In the hollow roll drive of a robot's forearm, the wrist's leads must pass through the middle of turning gears without touching them or their grease. The part stands still in a 32 mm H7 bore, 9 mm deep from the gear case's rear face; counted forward from that face, it passes a gear bored 34 mm (14 to 22 mm) and a reducer input bored 36 mm (22 to 79 mm), both at up to 3,300 rpm, and meets a 30 × 47 × 7 mm lip seal at 81 to 88 mm that turns round it at up to 67 rpm. At the rear the leads enter through a grommet for a 25 mm hole; 400 a year.

The seal asks for a 30 mm round track and the grommet for a 25 mm hole, which leaves a tube with a 2.5 mm wall. It is turned from C45, stiff enough to stand out 84 mm from its seat.

The 30 mm diameter clears the gear's bore by 2 mm and the reducer input's by 3 mm. The seat is 32.05 mm, pressed into the 32 mm bore, so the tube can't turn with the seal. A collar 40 mm in diameter and 3 mm thick stops it at the rear face and gives the grommet's rim a flat to sit on.

The track is ground, but left soft: at 67 rpm the lip slides at only 0.1 m/s. The tube ends 5 mm beyond the seal, with a taper 3 mm long and 1 mm deep that the lip climbs as the shaft is slid on.

The model, in build123d:

```python
"""Guide tube. z runs forward along the roll axis; the gear case's rear face, from which the brief counts, lies at z = -23."""

import math
from dataclasses import dataclass, field
from build123d import *

STOCK = 3
LEAD_IN = 0.5
PITCH = {3: 0.5, 4: 0.7, 5: 0.8, 6: 1, 8: 1.25, 10: 1.5, 12: 1.75, 16: 2}
LIP_TAPER = (3, 1)
ELBOW_REAR = 15
GEAR_CASE_T = 38


def outline(corners):
    """The face inside corners (u, v) or (u, v, radius)."""
    points, arcs, edges = [Vector(*c[:2]) for c in corners], [], []
    for k, (p, corner) in enumerate(zip(points, corners)):
        r = corner[2] if len(corner) > 2 else 0
        back, on = (points[k - 1] - p).normalized(), (points[(k + 1) % len(points)] - p).normalized()
        half = math.radians(back.get_angle(on)) / 2
        arcs.append((p + back * (r / math.tan(half)), p + (back + on).normalized() * (r / math.sin(half) - r), p + on * (r / math.tan(half))) if r else (p, None, p))
    for (a, middle, b), following in zip(arcs, arcs[1:] + arcs[:1]):
        if middle is not None:
            edges.append(Edge.make_three_point_arc(a, middle, b))
        if (following[0] - b).length > 1e-5:
            edges.append(Edge.make_line(b, following[0]))
    face = Face(Wire(edges))
    return face if face.normal_at().Z > 0 else -face


def prism(plane, corners, height):
    return Solid.extrude(plane * outline(corners), plane.z_dir * height)


def turned(corners, plane=Plane.XY):
    """The section (r, z) or (r, z, radius) revolved about the plane's normal."""
    return Solid.revolve(plane * (Plane.XZ * outline(corners)), 360, Axis(plane.origin, plane.z_dir))


@dataclass
class Facing:
    """A flat face: the stock inside the outline is taken off."""
    plane: Plane
    corners: list
    land: float = 0  # width of the rim, if the middle is hollow
    stock: float = STOCK + 3

    def solids(self):
        return [prism(self.plane, self.corners, self.stock)]


@dataclass
class Bore:
    """A round seat. cored: the size of the hole that is there already; a seat has a lead-in and is finished to H7."""
    plane: Plane
    d: float
    depth: float
    at: tuple = (0, 0)
    cored: float = 0
    seat: bool = True
    lead_in: float = LEAD_IN

    def solids(self):
        r, c = self.d / 2, self.lead_in * self.seat
        mouth = [(r, -c), (r + c, 0)] if c else [(r, 0)]
        return [turned([(0, -self.depth), (r, -self.depth), *mouth, (0, 0)], self.plane.shift_origin(self.plane.from_local_coords(self.at)))]


@dataclass
class Pocket:
    plane: Plane
    corners: list
    depth: float
    land: float = 0

    def solids(self):
        return [prism(self.plane.offset(-self.depth), self.corners, self.depth)]


@dataclass
class Holes:
    """kind: "drill", "ream", "tap" (d and depth are the thread's) or "spot" (flat-bottomed: a counterbore or spot face)."""
    plane: Plane
    points: list
    d: float
    depth: float
    kind: str = "drill"
    through: bool = False
    pitch: float = 0
    run_out: float = 1  # a blind hole is drilled this much deeper than it is reamed

    def lead(self):
        return self.pitch or PITCH[self.d]

    def drill(self):
        """Size and depth of the drilled hole."""
        if self.kind == "tap":
            return round(self.d - self.lead() + 0.001, 1), self.depth + (0 if self.through else 2 * self.lead())
        return (self.d - 0.2, self.depth + (0 if self.through else self.run_out)) if self.kind == "ream" else (self.d, self.depth)

    def solids(self):
        r, (core, deep) = self.d / 2, self.drill()
        if self.through or self.kind == "spot":
            floor = [(0, -self.depth)]
        else:
            floor = [(0, -deep - 0.182 * core)] + ([(core / 2, -deep), (core / 2, -self.depth)] if deep > self.depth else [])
        hole = turned([*floor, (r, -self.depth), (r, 0), (0, 0)])
        return [hole.moved(self.plane.location * Pos(*p)) for p in self.points]


def machine(cuts):
    """Takes the features off the part in hand."""
    for kinds in (Facing, (Pocket, Bore), Holes):
        if solids := [solid for cut in cuts if isinstance(cut, kinds) for solid in cut.solids()]:
            add(solids, mode=Mode.SUBTRACT)


@dataclass
class Round:
    """A turned piece along z from start. outer, inner: steps of (diameter, up to z). Every outside edge is chamfered, but for screw holes.

    tapers, flares: {z: (length, depth)} for the outer and inner edges that have a longer chamfer. grooves: (diameter, from z, to z) in the outside."""
    start: float
    outer: list
    inner: list = ()
    tapers: dict = field(default_factory=dict)
    flares: dict = field(default_factory=dict)
    grooves: list = ()

    def line(self, steps, way):
        corners, z = [(steps[0][0] / 2 - 2 * way, self.start)], self.start
        for d, end in steps:
            corners, z = corners + [(d / 2, z), (d / 2, end)], end
        corners.append((corners[-1][0] - 2 * way, z))
        out = []
        for a, b, c in zip(corners, corners[1:], corners[2:]):
            back, on = Vector(*a) - Vector(*b), Vector(*c) - Vector(*b)
            size = LEAD_IN if min(back.length, on.length) > 1.2 else 0.2
            length, depth = (self.tapers if way > 0 else self.flares).get(b[1], (size, size))
            out += [tuple(Vector(*b) + v.normalized() * (length if v.Y else depth))[:2] for v in (back, on)] if b[0] > (0 if way > 0 else 4.5) and way * on.cross(back).Z > 0 else [b]
        return out

    def lines(self):
        """The outer and the inner outline (r, z)."""
        return self.line(self.outer, 1), self.line(self.inner or [(0, self.outer[-1][1])], -1)

    def solid(self):
        outer, inner = self.lines()
        for d, z0, z1 in self.grooves:
            k = next(k for k, (_, z) in enumerate(outer) if z > z0)
            outer[k:k] = [(outer[k][0], z0), (d / 2, z0), (d / 2, z1), (outer[k][0], z1)]
        return turned(outer + inner[::-1])


LEAD_HOLE_D = 25
CASE_BACK = ELBOW_REAR - GEAR_CASE_T
R_UNIT_X = ELBOW_REAR - 4
R_OUT_X = 61
GUIDE_D = 32
GUIDE_SEAL = (30, 47, 7)  # it turns with the shaft on the guide tube, and shuts the grease room against the leads
GUIDE_END = R_OUT_X + 9
GUIDE_TUBE = Round(CASE_BACK - 3, [(40, CASE_BACK), (GUIDE_D + 0.05, R_UNIT_X - 25), (GUIDE_SEAL[0], GUIDE_END)], [(LEAD_HOLE_D, GUIDE_END)], tapers={GUIDE_END: LIP_TAPER})
blank = GUIDE_TUBE
cuts = ()

with BuildPart() as piece:
    add(blank.solid())
    machine(cuts)

result = piece.part
```
